One end of a drone's cargo cage opens from above. Its lid lifts straight up and comes away, because fixed rails above leave no room to swing it.

From the cage's centre, y towards this end; heights are below the lid's top:
- Walls: outer faces at x = ±225 and y = 425, top edges at 0.6. A fixed roof panel ends at y = 175.
- A pocket on the end wall, 24.5 wide at x = 0, open from 18 down to its floor at 37, leaves 1.4 of depth off the wall. It must keep the lid's end from shifting sideways or bulging outward.
- Two latch catches, on the sides at y = 305: rivets of 3, spaced 11, at 8 below the top. Their tails stand 1.8 inside the skirt, in notches of the side walls, 22 wide and open at the top, that reach down to 12.6. Each latch pulls down with 300 N.
- On top: lashing eyes with rivets at x = ±211, y = 282 and 328; a handle with rivets at x = 0, y = 195 and 405.
- Light, outdoors, 120 a year.

A flat sheet this size would flap, so the lid is a shallow pan: 0.6 mm 5052, laser-cut with all its rivet holes and folded down on three sides. 5052 takes the tight 0.6 mm bend, and at 120 a year folding needs no press tool.

The skirt is 17.5 deep. It stiffens the edges, locates the lid over the walls with 0.6 mm of room on each side, and gives the catches an upright face. The latches pull the sheet down onto the wall tops. The fourth side stays flat and leaves 1 mm to the fixed roof.

In the middle of the end skirt a tongue, 24 wide, runs on down to 33 below the top. It drops about 15 mm into the pocket and keeps the end from shifting or bulging; the latches alone hold the lid down. Its corners are cut off by 4 mm so that it finds the slot. The tongue belongs to the same blank, so it adds no part. The skirts stop just short of each other at the corners, so they fold freely.

The part in FreeCAD (millimetres):

```python
"""Cage lid, drawn upside down: z runs down from its top, and y from the cage's centre towards this end.

The rivets are first placed as in the cage, where z runs up, the lid's top is at 337 and this end lies towards -y.
"""

import math

import FreeCAD as App
import Part
from FreeCAD import Vector


def sin(angle):
    return math.sin(math.radians(angle))


def cos(angle):
    return math.cos(math.radians(angle))


RIVET_HOLE = 3.1
CAGE_X = 225
CAGE_Y = 425
CAGE_TOP = 337
SHEET = 0.6
BEND_R = 0.6
SKIRT = 17.5
BRIDGE_Y, TONGUE_W, TONGUE_L = 175, 24, 33
LID_LATCH_Y, LID_HOOK_Z, EYE_X, EYE_PITCH = 305, 321, 211, 46
HANDLE_Y = (195, 405)
STRAP_T = 1.2
TOGGLE_LATCH_XB = 22  # bail's outer end, from the lever's pivot
TOGGLE_LATCH_BAIL_T = 2.5  # bail's section, across; the wire's diameter
TOGGLE_CATCH_PLATE_T = 1  # sheet thickness
TOGGLE_CATCH_PLATE_HX = 8  # screw holes behind the bearing line
TOGGLE_CATCH_PLATE_PITCH = 11  # between the two screw holes
UP, DOWN = Vector(0, 0, 1), Vector(0, 0, -1)


def pos(x, y, z):
    return App.Placement(Vector(x, y, z), App.Rotation())


def facing(point, way, x):
    """A place at point whose z runs along way."""
    return App.Placement(point, App.Rotation(x, way.cross(x), way, "ZXY"))


def add_flange(sheet, start, end, angle, length):
    """Bends a flange up from the edge start to end of a sheet that lies on its left; length is the flat beyond the bend."""
    origin = Vector(*start, 0)
    along = Vector(*end, 0) - origin
    out = Vector(along.y, -along.x, 0)
    out.normalize()
    big = BEND_R + SHEET

    def on_bend(radius, turn):
        return origin + out * (radius * sin(turn)) + UP * (big - radius * cos(turn))

    outer = [on_bend(big, turn) for turn in (0, angle / 2, angle)]
    inner = [on_bend(BEND_R, turn) for turn in (angle, angle / 2, 0)]
    reach = (out * cos(angle) + UP * sin(angle)) * length
    section = Part.Wire([
        Part.Arc(*outer).toShape(),
        Part.makeLine(outer[2], outer[2] + reach),
        Part.makeLine(outer[2] + reach, inner[0] + reach),
        Part.makeLine(inner[0] + reach, inner[0]),
        Part.Arc(*inner).toShape(),
        Part.makeLine(inner[2], outer[0]),
    ])
    return sheet.fuse(Part.Face(section).extrude(along))


def foot_holes(pitch):
    return [-pitch / 2, pitch / 2]


BIG_R = BEND_R + SHEET
LID_Y = CAGE_Y + BEND_R  # inside the skirt
FRONT_LID = facing(Vector(0, 0, CAGE_TOP), DOWN, Vector(1, 0, 0))
LID_LATCH_REACH = TOGGLE_LATCH_XB - TOGGLE_LATCH_BAIL_T
LID_PIVOT_Z = LID_HOOK_Z - LID_LATCH_REACH


def sided(x, first, last, length):
    """Two flanges at right angles on the sides of a sheet, from y = first to last."""
    return [((x, first), (x, last), 90, length - BIG_R), ((-x, last), (-x, first), 90, length - BIG_R)]


LID_FLANGES = sided(CAGE_X, BRIDGE_Y + 1, CAGE_Y - 0.5, SKIRT) + [((CAGE_X - 0.5, CAGE_Y), (0.5 - CAGE_X, CAGE_Y), 90, SKIRT - BIG_R)]
LID_LATCH_AT = [facing(Vector(side * CAGE_X, -LID_LATCH_Y, LID_PIVOT_Z), Vector(side, 0, 0), UP) for side in (1, -1)]
LID_CATCH_AT = [latch * pos(LID_LATCH_REACH, 0, BIG_R) for latch in LID_LATCH_AT]
CATCH_RIVET_AT = [catch * pos(TOGGLE_CATCH_PLATE_HX, y, TOGGLE_CATCH_PLATE_T) for catch in LID_CATCH_AT for y in foot_holes(TOGGLE_CATCH_PLATE_PITCH)]
EYE_RIVET_AT = [pos(side * EYE_X, y - LID_LATCH_Y, CAGE_TOP + 1) for side in (1, -1) for y in foot_holes(EYE_PITCH)]
HANDLE_RIVET_AT = [pos(0, -y, CAGE_TOP + STRAP_T) for y in HANDLE_Y]


def cut_rivet_holes(piece, own_place, rivets):
    """Holes for the rivets that pass through the piece which stands at own_place."""
    hole = Part.makeCylinder(RIVET_HOLE / 2, 14, Vector(0, 0, -7))
    return piece.cut([hole.transformed((own_place.inverse() * rivet).toMatrix()) for rivet in rivets])


lid = Part.makeBox(2 * CAGE_X, CAGE_Y - BRIDGE_Y - 1, SHEET, Vector(-CAGE_X, BRIDGE_Y + 1, 0))
for flange in LID_FLANGES:
    lid = add_flange(lid, *flange)

tongue = Part.makePolygon([
    Vector(-TONGUE_W / 2, LID_Y, SKIRT),
    Vector(TONGUE_W / 2, LID_Y, SKIRT),
    Vector(TONGUE_W / 2, LID_Y, TONGUE_L - 4),
    Vector(TONGUE_W / 2 - 4, LID_Y, TONGUE_L),
    Vector(4 - TONGUE_W / 2, LID_Y, TONGUE_L),
    Vector(-TONGUE_W / 2, LID_Y, TONGUE_L - 4),
    Vector(-TONGUE_W / 2, LID_Y, SKIRT),
])
lid = lid.fuse(Part.Face(tongue).extrude(Vector(0, SHEET, 0))).removeSplitter()
lid = cut_rivet_holes(lid, FRONT_LID, CATCH_RIVET_AT + EYE_RIVET_AT + HANDLE_RIVET_AT)

result = lid
Part.show(result)
```
